This button latches a removable dust cassette into the rear of a robot vacuum. Pressed down, it frees the cassette; when the cassette is pushed in, it must latch by itself. Heights are from the shelf that its spring stands on, depths rearward from the front face of its guides.
- Guides: slots 2 mm deep, reaching 14.9 mm to each side of the middle. They run from the shelf up to 9.7 mm height, and again through the cassette's roof, from 17.4 to 19 mm. Between them the opening is 24.4 mm wide.
- Below, the opening's floor is at 2 mm. The cassette's roof has its underside at 17.4 mm, ahead of the opening.
- Spring: 5.4 mm across, at depth -4.4 mm; it pushes up with 2.4 N when 15.4 mm long.
- The robot's rear wall hangs down to 25 mm height, with its inner face at depth 9.3 mm. It must hold the cassette against a 30 N jolt.
- The robot's outer surface is at depth 12 mm.
- Travel 3 mm, by fingertip.
- 60,000 a year.

The button has to slide dry on moulded guides and snap past a wall thousands of times, which suits acetal. One moulding does it all.

A catch on top stands 2.3 mm above the wall's lower edge, so the 3 mm stroke clears it. Its front is a ramp of about 23 degrees, which the wall pushes down as the cassette goes in. Its steep rear face then holds: 30 N on the 15 x 1 mm that bears below the tip's bevel is only 2 MPa. A bevelled tip leads it up behind the wall.

Wings 1.8 mm thick and 18.5 mm high run in the guides. From their foot to the roof's top they are held over 14 mm at rest, and over 17 mm when pressed. This length matters, as the spring pushes off-centre and would cock a short slide. An arm reaches forward over the spring; its top meets the roof's underside and stops the button upward. The foot meets the opening's floor after 3 mm.

A pocket about 20 x 12 mm, open to the rear, takes the fingertip and keeps the walls near 1.8 mm.

CAD program (build123d, mm):

```python
"""Release button. y is the height above the spring's shelf plus 45; z points rearward and is the depth from the guides' front face less 0.1."""

from build123d import *

DRAFT, SHUT_OFF = 0.6, 3  # the second where steel shuts on steel
THIN_WALL = 1.6
SIDES = (1, -1)
DECK_Z = 70
BIN_TOP = 64
BUTTON_X = 12
BUTTON_Z = 50
BUTTON_TRAVEL = 3
BUTTON_WING = 2.5
BUTTON_WALL = 1.8


def rect(x0, x1, y0, y1, r=0):
    with BuildSketch() as sketch:
        with Locations(((x0 + x1) / 2, (y0 + y1) / 2)):
            RectangleRounded(abs(x1 - x0), abs(y1 - y0), r) if r else Rectangle(abs(x1 - x0), abs(y1 - y0))
    return sketch.face()


def poly(points, r=0):
    area = sum(a[0] * b[1] - b[0] * a[1] for a, b in zip(points, [*points[1:], points[0]]))
    face = Face(Wire.make_polygon(points if area > 0 else points[::-1]))
    return face.fillet_2d(r, face.vertices()) if r else face


def straight(outline, z0, z1):
    return Solid.extrude(Pos(0, 0, z0) * outline.face(), (0, 0, z1 - z0))


def drafted(outline, z0, z1, angle=DRAFT):
    """An extrusion that has the outline at z0 and narrows toward z1."""
    solid = straight(outline, z0, z1)
    walls = [f for f in solid.faces() if abs(f.normal_at().Z) < 0.5]
    return solid.draft(walls, Plane((0, 0, z0), z_dir=(0, 0, z1 - z0)), angle)


def along_x(outline, x0, x1):
    """An extrusion of a (y, z) outline."""
    return Plane.YZ * straight(outline, x0, x1)


def mirrored(solids):
    """The solids and their images on the robot's other side."""
    return [*solids, *(s.mirror(Plane.YZ) for s in solids)]


def cut(solids):
    add(solids, mode=Mode.SUBTRACT)


def catch_sides():
    """The flanks of the button's catch, from a little under the button's top."""
    return drafted(rect(-8.1, 8.1, DECK_Z - 1.2, 120), -1, 10, SHUT_OFF)


top, under = DECK_Z - 0.5, BIN_TOP - THIN_WALL
with BuildPart() as button:
    add(drafted(rect(-BUTTON_X, BUTTON_X, BUTTON_Z, top, 0.8), 0, 11.4))
    cut([drafted(rect(-10.2, 10.2, BUTTON_Z + 1.8, top - 6, 1.5), 11.4, 1.8), drafted(rect(-10, 10, top - 4.4, top - 1.6), 0, 9.6)])
    wing = poly([(BUTTON_Z, 0), (top - 1, 0), (top - 1, BUTTON_WALL - 0.7), (BIN_TOP + BUTTON_TRAVEL, BUTTON_WALL), (BUTTON_Z, BUTTON_WALL)])
    add(mirrored([along_x(wing, BUTTON_X - 1, BUTTON_X + BUTTON_WING)]))
    add([drafted(rect(-4.4, 4.4, under - 2, under), 0, -8), *(drafted(rect(s * 3, s * 4.4, under - 5, under - 1), 0, -8) for s in SIDES)])  # seat of the spring
    catch = poly([(top - 0.3, 0.3), (top + 2.8, 7.7), (top + 2.8, 8.4), (top + 1.5, 8.9), (top - 0.3, 8.9)])  # with its ramp, and a bevel that leads it up behind the robot's rear wall
    add(along_x(catch, -9, 9) & catch_sides())

result = button.part
```
